- Passes a locknut's clamping force to the inner rings of two thrust bearings on a ball screw.
- Datum: the screw's shoulder, z 0, measured downwards in mm.
- The bearings fill z 0 to 16. Their inner ring is 12 in the bore and about 17 outside.
- The screw's journal is 12 mm, with an undercut from z 20.5 to 22. An M12 x 1 thread starts at z 22.
- The locknut's bearing face is 17 across, its body 22.
- The housing around has a 24 mm hole down to z 20.3, and stands still.
- Axial load from the lift: 780 N, on top of the nut's preload. It turns at 1,800 rpm.
- Yearly need: 200.

The nut can't clamp the bearings directly, because the thread only starts 6 mm below them. A ring 6 mm long brings the nut's face to the start of the thread. It also keeps the 22 mm nut 1.7 mm below the housing.

The outside is 17 mm, to match the nut's face and the inner ring. That leaves 3.5 mm to the housing. The bore of 12.1 mm slides over the journal.

With 0.4 mm chamfers, the end faces have 75 mm² of contact, so 780 N adds 10 MPa. It is turned from 303 bar and passivated. Both ends must be parallel, since a wedge would tilt the nut and bend the screw's end.

The model, in build123d:

```python
"""Screw spacer. Origin: the middle of its lower end, 22 mm below the screw's shoulder; here z points up."""

import math
from build123d import *

SCREW_SPACER = 6
LEAD_IN = 0.4


def profile(outside, inside):
    """Half section (r, z) of a turned piece, from its steps (diameter, up to z) outside and inside; both lists begin with the lower end's z.
    A step with two diameters is a cone. Outer corners get a lead-in where there is room."""
    def stairs(steps):
        z, points = steps[0], []
        for *d, top in steps[1:]:
            points, z = points + [p for p in ((d[0] / 2, z), (d[-1] / 2, top)) if p not in points], top
        return points
    corners, section = stairs(outside) + stairs(inside)[::-1], []
    for a, b, c in zip(corners[-1:] + corners, corners, corners[1:] + corners[:1]):
        (ur, uz), (vr, vz), back, on = (b[0] - a[0], b[1] - a[1]), (c[0] - b[0], c[1] - b[1]), math.dist(a, b), math.dist(b, c)
        cut = min(LEAD_IN, 0.2 * back, 0.2 * on) if b[0] and ur * vz - uz * vr > 0.99 * back * on else 0
        section += [(b[0] - cut * ur / back, b[1] - cut * uz / back), (b[0] + cut * vr / on, b[1] + cut * vz / on)] if cut else [b]
    return section


def revolved(outside, inside):
    with BuildSketch(Plane.XZ) as section:
        Polygon(*profile(outside, inside), align=None)
    revolve(section.sketch, Axis.Z)


SCREW_SPACER_STEPS = [0, (17, SCREW_SPACER)], [0, (12.1, SCREW_SPACER)]

with BuildPart() as spacer:
    revolved(*SCREW_SPACER_STEPS)

result = spacer.part
```
